We need the plate that ties a robot's stand to a concrete hall floor, 200 a year. A square steel column, 320 mm across the outside, is welded to its top. Take the column's centre as datum, x along the aisle.

Six M20 anchors hold it, at x = 385, −400 and −860, y = ±262. Keep four spare M20 places at (385, 0), (−860, 0) and (−630, ±262). The anchors have 60 mm washers.

In an emergency stop the column brings a tipping moment of 13 kN·m, in any direction. The plate may cover x from −1,000 to 500 and y within ±350. The hall is dry, with some oil mist.

The column tips, the anchors hold, and the plate bends between them. Sideways, the lifted anchors lie 262 + 160 = 422 mm from the column's far face, so they share 13 / 0.422 = 31 kN, or 15.4 kN each if I count only the two nearest. Toward a corner is worse, since one anchor may then take the whole pull. The one at (−400, 262) lies 560 mm along x and 422 mm along y from the column's far corner, which is 701 mm in a straight line, so it takes 13 / 0.701 = 18.5 kN.

This anchor stands 240 mm behind the column's face. Half the plate's width, 315 mm, then carries 6 × 18,500 × 240 / (315 × 20²) = 211 MPa at 20 mm thickness. S235 of that thickness yields at about 225 MPa, and it welds readily to the column. That leaves only 6%, though with no help counted from the other anchors. At 16 mm the stress would be 330 MPa, so I stay at 20.

The outline is 1,350 × 630 mm, which leaves at least 50 mm from each hole's centre to the edge, enough for the washers. All ten holes are 22 mm, to give M20 anchors some play. Outline and holes are cut by laser in one go, and no face needs machining.

The part in FreeCAD (millimetres):

```python
"""Floor plate."""

import FreeCAD as App
import Part
from FreeCAD import Vector

CLEAR = {3: 3.4, 4: 4.5, 5: 5.5, 6: 6.6, 8: 9, 10: 11, 12: 13.5, 16: 17.5, 20: 22}


def grid(us, vs):
    return [(u, v) for u in us for v in vs]


def box(u0, u1, v0, v1, height, radius):
    """A box standing on XY, with its upright edges rounded."""
    solid = Part.makeBox(u1 - u0, v1 - v0, height, Vector(u0, v0, 0))
    upright = [e for e in solid.Edges if abs(e.CenterOfMass.z - height / 2) < 1e-6]
    return solid.makeFillet(radius, upright)


PLATE_T = 20
ANCHORS = grid((385, -400, -860), (-262, 262))
SPARE_HOLES = [(385, 0), (-860, 0), (-630, -262), (-630, 262)]

plate = box(-910, 440, -315, 315, PLATE_T, 3)
holes = [
    Part.makeCylinder(CLEAR[20] / 2, PLATE_T + 2, Vector(u, v, -1))
    for u, v in ANCHORS + SPARE_HOLES
]

result = plate.cut(holes)
Part.show(result)
```
